Two small shafts meet end to end in the base of a prosthetic hand and have to turn as one: a gearhead's output and the worm that swings the thumb.

Take z along their common axis. The worm's end is 2 mm in diameter with a flat 0.75 mm from the centre, from z = 11 to 13.6. The gearhead's shaft is the same size, from z = 13.8 to the gearhead's face at 17.5; its flat ends at z = 16.3. A wall with the worm's bush ends at z = 10.8.

Torque is 110 mNm at most, in both directions. Both shafts are held in line by their own bearings. The part goes in along the axis through a 10 mm bore, before the gearhead, and the trough round it is 11.6 mm wide. A motor then lies over the trough, so tools reach in only at a slant from the front. 200 a year are needed.

The shafts are already aligned, so a rigid sleeve will do. It is 5.35 mm long, from z = 11.05 to 16.4, which covers both flats and stays clear of the bush's wall and the gearhead's face.

The bore is 2.02 mm, a sliding fit. An M1.6 set screw presses on each flat, at z = 12.45 and 15. The screw's flat tip is 0.8 mm across at most, so it bears no further out than 0.4 mm either side of the centre, and 110 mNm puts some 275 N on it. Both screws are on one side, so they line up the two flats and can be turned toward the driver, which comes at a slant from the front.

The outside is 6 mm. That gives a wall of 2 mm, the full length of a 2 mm set screw, and passes easily through the 10 mm bore.

It is turned from 303 stainless bar, and the two cross holes are drilled and tapped in a jig.

The model, in CadQuery:

```python
"""Coupling sleeve. Couples the swing gearhead to its worm, with a set screw on each flat."""

import cadquery as cq

SLIP = 0.02
STUB_D = 2
SLEEVE_D, SLEEVE_Z, SLEEVE_SCREWS = 6, (11.05, 16.4), (12.45, 15)

sleeve = (
    cq.Workplane("XY", origin=(0, 0, SLEEVE_Z[0]))
    .circle(SLEEVE_D / 2)
    .circle((STUB_D + SLIP) / 2)
    .extrude(SLEEVE_Z[1] - SLEEVE_Z[0])
)

screws = (
    cq.Workplane("YZ")
    .pushPoints([(0, z) for z in SLEEVE_SCREWS])
    .circle(1.6 / 2)
    .extrude(SLEEVE_D)
)

result = sleeve.cut(screws)
```
